Service door in the left flank of a floor scrubber; behind it are the main switch and the charging socket. It is opened daily by hand, and trolleys bump it.

From the hinge pin, which is upright, the opening runs 423 mm forward and 2.5 mm aft. It is 262 mm high, with its lower rear corner rounded by 62 mm. In its lower edge the body has a finger notch, 46 mm wide and 17 mm deep, centred 346.5 mm forward of the pin and open to the space behind the door. Hinge leaf and strike disc both lie on a plane 41 mm inboard of the pin. The hinge is cranked: from the pin its two leaves, each 2 mm thick, run inboard between door and body, the door's leaf from 0.5 to 2.5 mm forward of the pin and the body's as far aft of it. The leaf's two M5 screws are 25.5 mm forward of the pin, 95 and 215 mm above the opening's lower edge. The strike's M5 screw is 391.5 mm forward and 130 mm up; its magnet holds with 40 N.

The outer skin continues the body's surface, supplied to you, which lies about 20 to 40 mm outside that plane. The body is dark plastic. 500 a year.

The skin is curved and the fittings need a flat plane 20 to 40 mm behind it. A hollow, double-walled door joins the two and is stiff without ribs. Rotomoulding makes it in one piece, in a mould far cheaper than an injection tool at 500 a year. In HDPE its colour and surface match the body.

The walls are 4 mm thick. They dent inward and recover when a trolley hits them.

The door's outer edges are rounded by 3 mm. Powder does not fill a sharp edge soundly, and fingers pull on the lower one every day. So that this round runs on without a break, the outline's three small corners are rounded by 8 mm, and the body's creases run soft across the door, within about half a millimetre of the body's surface.

Rotomoulded parts vary in size, so the door keeps 3 mm to the opening below, 7 mm in front and about 5 mm above and behind. Its large corner is 58 mm, which follows the opening's. The hinge's leaves take 4 of the 5 mm behind, and the door's rear edge lies against its own leaf. Fingers reach through the body's notch and behind the lower edge, so the door needs no handle.

A screw would pull out of 4 mm polyethylene. The inner wall therefore has three 7 mm holes for M5 rivet nuts, two for the hinge and one for the strike. They are drilled in a jig after moulding, so shrinkage does not move them. The jig locates on the rear edge, so that this edge meets the hinge's leaf and any difference in length goes to the front gap.

That gap also has to let the door swing. The door's front is 416.5 mm forward of the pin and its flat back 41 mm inboard, and the edge between them is rounded by 3 mm. As the door opens this edge swings out to √(413.5² + 38²) + 3 = 418.2 mm forward, which leaves 5.3 of the 7 mm. Rotomoulded polyethylene varies by about 1%, or 4 mm on the door's 414 mm, so a long door still passes the cover in front of it. A gap of 4 mm would leave only 2.3 mm, and a long door would catch.

The model, in CadQuery:

```python
"""Door, where it sits in the machine: -x is forward, -y is left, and z is the height above the floor.
The hinge pin stands at x = -4.5, y = -469; the opening's lower edge is at z = 400."""

import math
import cadquery as cq

BELT = 660  # where the white hood meets the dark body
CROWN = 1191
WAIST = 0.45  # the centre about which the plan's angles are measured, as a share of the length from the nose
PLAN = [(-664, 0), (-659, 100), (-646, 200), (-628, 280), (-601, 340), (-561, 387), (-510, 421), (-450, 443), (-380, 453), (-280, 461), (-150, 467),
        (0, 468), (200, 461), (350, 449), (460, 435), (545, 419), (595, 402), (623, 373), (634, 320), (638, 200), (640, 0)]
ROWS = [(CROWN, 120, 120, 0, 0.8), (1175, -122, 304, 188, 0.88), (1127, -336, 464, 324, 0.97), (1047, -490, 574, 400, 1.03), (950, -582, 621, 435, 1.06),
        (830, -634, 634, 455, 1.06), (BELT, -664, 640, 467, 1.03), (460, -675, 642, 473, 1.05), (110, -678, 644, 477, 1.06)]
SWEEP = [[(110, -232, 0), (290, -218, 0), (400, -207, 0), (530, -185, 0), (660, -140, 0), (790, -68, 0), (930, 20, 0)],
         [(110, -212, 0), (290, -198, 3), (400, -178, 4), (530, -138, 6), (660, -94, 6), (790, -28, 4), (930, 60, 0)],
         [(110, -95, 0), (290, -65, 5), (400, -28, 8), (530, 36, 10), (660, 130, 11), (790, 240, 8), (930, 400, 0)],
         [(110, -72, 0), (290, -34, 0), (400, 10, 0), (530, 95, 0), (660, 203, 0), (790, 312, 0), (930, 460, 0)]]
RIVET_NUT = {4: (6, 11), 5: (7, 12), 6: (9, 14), 8: (11, 17)}  # hole, length
POST_X = (-430, 340)
BODY_TOP = BELT - 3
SEAM_X = -425
DOOR_X, DOOR_Z, DOOR_R, DOOR_Y, DOOR_WALL = -2, 400, 62, -428, 4
DOOR_EDGE, DOOR_CORNER = 3, 8  # rounds of the outer edges, and of the outline's three small corners
HINGE_SCREWS = (495, 615)
CATCH_Z = 530


def through(knots, values):
    """A natural cubic spline, as a function."""
    n, h = len(knots), [b - a for a, b in zip(knots, knots[1:])]
    c, d = [0.0] * n, [0.0] * n
    for i in range(1, n - 1):
        m = 2 * (h[i - 1] + h[i]) - h[i - 1] * c[i - 1]
        c[i], d[i] = h[i] / m, (6 * ((values[i + 1] - values[i]) / h[i] - (values[i] - values[i - 1]) / h[i - 1]) - h[i - 1] * d[i - 1]) / m
    for i in range(n - 2, 0, -1):
        d[i] -= c[i] * d[i + 1]

    def at(t):
        i = min(max(sum(t >= k for k in knots) - 1, 0), n - 2)
        a = (knots[i + 1] - t) / h[i]
        return a * values[i] + (1 - a) * values[i + 1] + ((a ** 3 - a) * d[i] + ((1 - a) ** 3 - 1 + a) * d[i + 1]) * h[i] ** 2 / 6
    return at


def solve(f, lo, hi):
    rising = f(hi) > f(lo)
    for _ in range(30):
        lo, hi = (lo, (lo + hi) / 2) if (f((lo + hi) / 2) > 0) == rising else ((lo + hi) / 2, hi)
    return lo


def level(z):
    """Sections lie closer together toward the crown."""
    return math.sqrt(CROWN - z)


def unit_plan():
    nose, tail, half = PLAN[0][0], PLAN[-1][0], max(y for _, y in PLAN)
    mid = nose + WAIST * (tail - nose)
    unit = [((mid - x) / (mid - nose if x < mid else tail - mid), y / half) for x, y in PLAN]
    turn, far = [math.atan2(v, u) for u, v in unit], [math.hypot(u, v) for u, v in unit]
    return through([-a for a in turn[3:0:-1]] + turn + [math.tau - a for a in turn[-2:-5:-1]], far[3:0:-1] + far + far[-2:-5:-1])


REACH = unit_plan()
COLUMNS = [through([level(r[0]) for r in ROWS], [r[k] for r in ROWS]) for k in (1, 2, 3, 4)]


def spot(a, t):
    """The body's smooth surface at level t and angle a from the nose, round the left side."""
    nose, tail, half, full = (c(t) for c in COLUMNS)
    mid, r = nose + WAIST * (tail - nose), 1 + (REACH(abs(math.remainder(a, math.tau))) - 1) * full
    u = -r * math.cos(a)
    return cq.Vector(mid + u * (mid - nose if u < 0 else tail - mid), -r * math.sin(a) * half, CROWN - t * t)


def outward(a, t):
    return (spot(a, t + 0.01) - spot(a, t - 0.01)).cross(spot(a + 0.01, t) - spot(a - 0.01, t)).normalized()


def creases():
    out = []
    for rows in SWEEP:
        t = [level(z) for z, _, _ in rows[::-1]]
        turn = [solve(lambda a: spot(a, level(z)).x - x, 0, math.pi) for z, x, _ in rows[::-1]]
        out.append((through([0, t[0] / 2, *t], [turn[0] + 0.1, turn[0] + 0.1, *turn]),
                    lambda u, t0=t[0], f=through(t, [d for _, _, d in rows[::-1]]): max(f(u), 0) * min(max(u - t0, 0) / 1.5, 1)))
    return out


CREASES = creases()


def sunk(a, t, depth, flat, inset):
    p = spot(a, t) - outward(a, t) * (inset + depth)
    return cq.Vector(p.x, p.y, (spot(math.pi / 2, t) - outward(math.pi / 2, t) * inset).z) if flat else p


def body_section(t, inset, flat):
    """Below the belt: one closed curve, on which the creases are soft, so that the door's round runs across them.
    The wheel arch's creases lie behind the door and are left out."""
    def marks(u):
        left = [(turn(u), depth(u)) for turn, depth in CREASES]
        return [(-left[0][0], 0), *left, *((math.tau - a, d) for a, d in left[::-1])]
    fixed, moved, points, knots = marks(level(530)), marks(t), [], []
    for k, steps in enumerate((80, 4, 12, 4, 80, 4, 12, 4)):
        (a0, d0), (a1, d1) = moved[k:k + 2]
        for f in (i / steps for i in range(steps)):
            points.append(sunk(a0 + f * (a1 - a0), t, d0 + f * (d1 - d0), flat, inset))
            knots.append(fixed[k][0] + f * (fixed[k + 1][0] - fixed[k][0]))
    return cq.Wire.assembleEdges([cq.Edge.makeSpline(points, periodic=True, parameters=knots + [fixed[-1][0]])])


def hull(inset=0.0):
    """The outer form below the belt."""
    top, bottom, n = level(BELT + 15), level(100), 16
    return cq.Solid.makeLoft([body_section(top + (bottom - top) * i / n, inset, i in (0, n)) for i in range(n + 1)])


def door_form(inset=0):
    front = SEAM_X + 4  # 7 behind the cover in front, for the swing and for a long moulding
    x0, x1 = front + inset, DOOR_X - 5 - inset
    z0, z1 = DOOR_Z + 3 + inset, BODY_TOP - inset
    view = (
        cq.Workplane("XZ", origin=((x0 + x1) / 2, DOOR_Y - inset, (z0 + z1) / 2))
        .rect(x1 - x0, z1 - z0)
        .extrude(600 + DOOR_Y - inset)
        .edges("|Y and (<X or >Z)").fillet(DOOR_CORNER - inset)
        .edges("|Y and >X and <Z").fillet(DOOR_R - 4 - inset)
    )
    return cq.Workplane(obj=hull(inset)).intersect(view)


def door_bores():
    return (
        cq.Workplane("XZ", origin=(0, DOOR_Y, 0))
        .pushPoints([(DOOR_X - 28, z) for z in HINGE_SCREWS] + [(POST_X[0] + 34, CATCH_Z)])
        .circle(RIVET_NUT[5][0] / 2)
        .extrude(DOOR_WALL + 4)
    )


def make_door():
    """A double-walled moulding with its drilled holes."""
    return door_form().edges("not |Y").fillet(DOOR_EDGE).cut(door_form(DOOR_WALL)).cut(door_bores())


result = make_door()
```
